The head of a manipulator has two upright plates, 25 mm thick and 200 mm apart, that must stay parallel when the casting is swung and braked; the casting then pulls sideways with about 4 kN. Provide a tie at their upper front corner. From the wrist axis, the plates' straight front edge lies 545 mm ahead and ends 300 mm up. A turning unit swings up between the plates about a pivot 495 mm ahead and 358 mm down, and near this corner sweeps everything within 565 mm of it. Cables also slope in through the open front, the highest about 205 mm above the wrist. The need is 20 a year.

The swinging unit decides where the tie can go. I set its lower edge 210 mm above the wrist. Its nearest corner is then √(35² + 568²) = 569 mm from the pivot, about 4 mm outside the swept circle, and the cables pass close below it.

From there it fills the rest of the straight edge, up to 300 mm, which makes it 90 mm high. It is 200 mm long, so it also sets the distance between the plates while they are welded.

Plain S355 plate, 15 mm thick, is enough. The sideways load is small beside what the head plates carry, and the 90 mm of weld at each end gives the corner its stiffness. The piece is a rectangle without holes or bends.

The part in FreeCAD (millimetres):

```python
"""Head brow, drawn lying flat: x runs up the head, y from plate to plate, and z back from the front edge.

The origin is the middle of its front face, 545 ahead of the wrist axis and 255 above it.
"""

import math
import FreeCAD as App
import Part
from FreeCAD import Vector

HEAD_IN = 100
HEAD_FRONT = 545
SHELF_END = -450
HEAD_TIES, HEAD_TIE_T = [((HEAD_FRONT, 210), (HEAD_FRONT, 300)), ((SHELF_END, -450), (SHELF_END, -565)), ((130, -200), (130, -380))], 15


def flat(length, width, thickness):
    """A rectangular plate about its middle."""
    return Part.makeBox(length, width, thickness, Vector(-length / 2, -width / 2, 0))


result = flat(math.dist(*HEAD_TIES[0]), 2 * HEAD_IN, HEAD_TIE_T)
Part.show(result)
```
